Shielding gas, 15 l/min, has to reach a welding arc as a calm ring round the contact tip, and this part guides it. With the front end of the torch neck as zero and forward as plus, an insulator carries an outside thread M22 × 1.5 from −19 to 0 mm and a 28 mm shoulder at −22. In front of it stand live parts: a flange 18 mm across to 3 mm, a body 15 across to 32 with four gas holes at 12, then the tip, 8 across to 46 and tapering to 5 at 52. The part must not touch them, and its mouth ends within 3 mm of the tip's. Users take it off by hand to clean out spatter. It may be 28 mm across. 100 a year go into new torches.

Arc heat and spatter choose the material. Copper carries heat back from the mouth and doesn't burn away, and chrome plating helps spatter come off. It is turned from bar, as every surface is round.

The part is 76 mm long, from the insulator's shoulder at −22 to 54 mm, so the tip sits 2 mm back, sheltered. Behind the taper it is 26 mm outside and 20.5 inside, which leaves 2.75 mm to the body for gas, and 1.25 mm to the live flange at the closest place. Over the thread 2 mm of wall remain.

From 34 mm on it narrows to an 18 mm mouth, so the torch gets into corners. Round the tip the mouth leaves 226 mm², and 15 l/min leave at 250,000 / 226 = 1,100 mm/s, slow enough for a calm stream. The last 4 mm of the bore are straight. The M22 × 1.5 thread needs no tool.

The model, in OpenSCAD:

```openscad
// Gas nozzle.

$fn = 96;

// Corners (radius, height)
NOZZLE_PROFILE = [
    [11.1, -22], [13, -22], [13, 34], [10.2, 54], [9, 54], [9, 50],
    [10.25, 34], [10.25, 1], [11, 1], [11, -18], [11.1, -18]
];  // M22 x 1.5; it unscrews by hand

rotate_extrude()
    polygon(NOZZLE_PROFILE);
```
